On the right of the body, a skin has to close the gap between the upright side plate and the shoulder that overhangs it. Take x outward from the middle, y rearward from the steering axes and z from the ground.

The side plate's outer face is at x 420. The skin starts on it at z 850 and ends under the shoulder's floor, whose underside is at z 1,163, near x 559. The floor ends behind at y 325. In front, from z 1,100 up, it meets a flat facet in the plane through (428, −328, 850), (550, −239, 1,250) and (620, −215, 1,163). Below z 1,100 the removable hood's rear edge runs 4 mm ahead of that plane. Behind, the side plate's edge runs from (y 286, z 853) by (338, 1,013) to (428, 1,163).

A charging socket hangs from the shoulder at x 555, y −60. With its feet it is 154 mm long in y, its box alone 110; it is 120 wide in x and 85 deep, and it must come out downward. Mud and hosing. Thirty a year.

The skin only keeps dirt out and carries no load, so 2 mm DC01 is enough, cut by laser, rolled and welded in place.

It leans out 96 mm over a height of 313, about 17 degrees, and then curves with a 50 mm radius into a level strip, 6 mm wide, under the shoulder. A sharp fold there would make a pocket where mud collects. The strip gives the weld a flat seat.

The front edge is cut square, 0.6 mm short of the facet's plane on the sheet's inside; on the outside, where the weld goes, it just reaches the facet. At the rear the edge follows the side plate's outline up to z 1,123, so the two line up when seen from the side.

For the socket I cut a notch 160 mm long, down to z 1,063. That leaves 3 mm at each end of its feet and 15 below its box, and the socket can be dropped out without touching the panel.

By itself the notch would let mud and hose water in behind the skin, for it is open round the socket's box by 25 mm at each end and 15 below. So a recess of the same 2 mm sheet, a back with two folded ends, is welded in behind it and up to the floor. Its back stands 9 mm from the box and its ends are cut to the skin's curve. It is open below, so the socket still drops out. Two screws of the energy chain sit under the floor behind the recess, at x 440; they are reached from the front, with the hood off.

The rear end would be open too, up to 139 mm wide, and the last 80 mm of the strip has no floor above it. An upright wall of the same sheet closes the space at y 280, where it still has the floor above it, and is welded to side plate, floor and skin. The lowest 30 mm, up to 9 mm wide, stay open as a drain.

CAD program (CadQuery, mm):

```python
"""Side panel right. It is drawn with x outward and mirrored at the end, so the finished part lies at negative x."""

import math
import cadquery as cq

SKIN = 5
COVER = 2
SIDE = 420
BELLY = 745
DECK_Z = 1350
DECK_FOOT = 1163
DECK_Y = (-215, 330)
CREASE = [(505, -420, 1214), (550, -243, 1250)]      # the hood's waist, towards the rear
HOOD_FOOT = (419, -378, 850)
PANEL_LINE = [(SIDE, HOOD_FOOT[2]), (516, DECK_FOOT), (559, DECK_FOOT)]      # the side panel's inside, seen from the front
PANEL_BEND = 50
FACET_TIP, HOOD_GAP = (620, DECK_Y[0], DECK_FOOT), 4
HOOD_END = [(-332, HOOD_FOOT[2]), CREASE[1][1:]]
EAR = 22
CHARGE_SOCKET = (110, 120, 85)


def plane_through(a, b, c):
    """The plane through three points of the hood, with its normal outward and its x level."""
    a, b, c = cq.Vector(a), cq.Vector(b), cq.Vector(c)
    normal = (b - a).cross(c - a).normalized()
    normal = normal * math.copysign(1, normal.dot(a - cq.Vector(0, -250, 1100)))
    return cq.Plane(a, cq.Vector(0, 0, 1).cross(normal), normal)


def across(plane, y, z):
    """The point of the plane at that y and z."""
    o, n = plane.origin, plane.zDir
    return cq.Vector(o.x - (n.y * (y - o.y) + n.z * (z - o.z)) / n.x, y, z)


HOOD_SIDE = plane_through(*CREASE, HOOD_FOOT)
HOOD_EDGE = [across(HOOD_SIDE, y, z) + cq.Vector(0, HOOD_GAP, 0) for y, z in HOOD_END]      # just behind the hood's rear edge
LOWER_FACET = plane_through(FACET_TIP, *HOOD_EDGE)
CHARGE_AT = (555, -60)
WELD_GAP = 0.3                           # between the walls and the side plate and floor that they are welded to
RECESS = (484, 1056)                     # behind the charging socket: x of its back, and its foot, which ends in the skin
REAR_WALL = (280, 880)                   # y of the wall that closes the rear end, and its foot: the 30 below it are a drain


def level(a, b, v):
    """The point of the line through a and b at height v."""
    return (a[0] + (b[0] - a[0]) * (v - a[1]) / (b[1] - a[1]), v)


def wall(x, foot, y, half):
    """Fills the room between an upright face at x and the skin, from foot up to the floor, half to each side of y. It reaches into the skin, so that the two are one."""
    (x0, z0), (x1, z1), (x2, _) = PANEL_LINE
    slope = math.atan2(z1 - z0, x1 - x0)
    depth = COVER / 2
    low = (x0 + depth * math.sin(slope), z0 - depth * math.cos(slope))
    bend = (x1 + depth * math.tan(slope / 2), z1 - depth)
    top = DECK_FOOT - WELD_GAP
    return (
        cq.Workplane("XZ", origin=(0, y, 0))
        .polyline([(x, top), (x, foot), level(low, bend, foot), bend, (x2 - 3, z1 - depth), (x2 - 3, top)])
        .close()
        .extrude(half, both=True)
        .edges(cq.selectors.NearestToPointSelector((bend[0], y, bend[1])))
        .fillet(PANEL_BEND - depth)
    )


def skin(trim):
    """Sheet with square-cut edges that is bent along the panel line, lies outside it, and is cut to the solid trim."""
    bent = (
        cq.Workplane("XZ")
        .polyline(PANEL_LINE + [(PANEL_LINE[2][0], PANEL_LINE[0][1])])
        .close()
        .extrude(1000, both=True)
        .edges(cq.selectors.NearestToPointSelector((PANEL_LINE[1][0], 0, PANEL_LINE[1][1])))
        .fillet(PANEL_BEND)
        .faces("%CYLINDER or >Z or <X")
    )
    outward = cq.Vector(1, 0, -1)
    sheets = [
        face.thicken(math.copysign(COVER, face.normalAt().dot(outward)))
        for surface in bent.vals()
        for face in surface.intersect(trim.val()).Faces()
    ]
    return cq.Workplane(obj=sheets[0].fuse(*sheets[1:]).clean())


def side_panel():
    """Leans out along the hood's rear edge, and blends into the shoulder's underside."""
    rear = DECK_Y[1] - SKIN + 80
    trim = (
        cq.Workplane("YZ")
        .polyline([(-400, BELLY), (252, BELLY), (338, 1013), (rear, DECK_FOOT - 40), (rear, DECK_Z), (-400, DECK_Z)])
        .close()
        .extrude(1000, both=True)
        .cut(cq.Workplane(LOWER_FACET).workplane(offset=-0.6).rect(6000, 6000).extrude(3000))
    )
    long, wide, high = CHARGE_SOCKET
    trim = trim.cut(
        cq.Workplane("XY").box(2 * wide, long + 2 * EAR + 6, 2 * high + 30).translate((*CHARGE_AT, DECK_FOOT))
    )
    room = long + 2 * EAR + 8        # the recess's ends stand 1 behind the notch's edges
    recess = wall(*RECESS, CHARGE_AT[1], room / 2 + COVER).cut(
        cq.Workplane("XY").box(2 * wide, room, 4 * high).translate((RECESS[0] + COVER + wide, CHARGE_AT[1], DECK_FOOT))
    )
    rear_wall = wall(SIDE + WELD_GAP, REAR_WALL[1], REAR_WALL[0], COVER / 2)
    return skin(trim).union(rear_wall).union(recess)


result = side_panel().mirror("YZ")
```
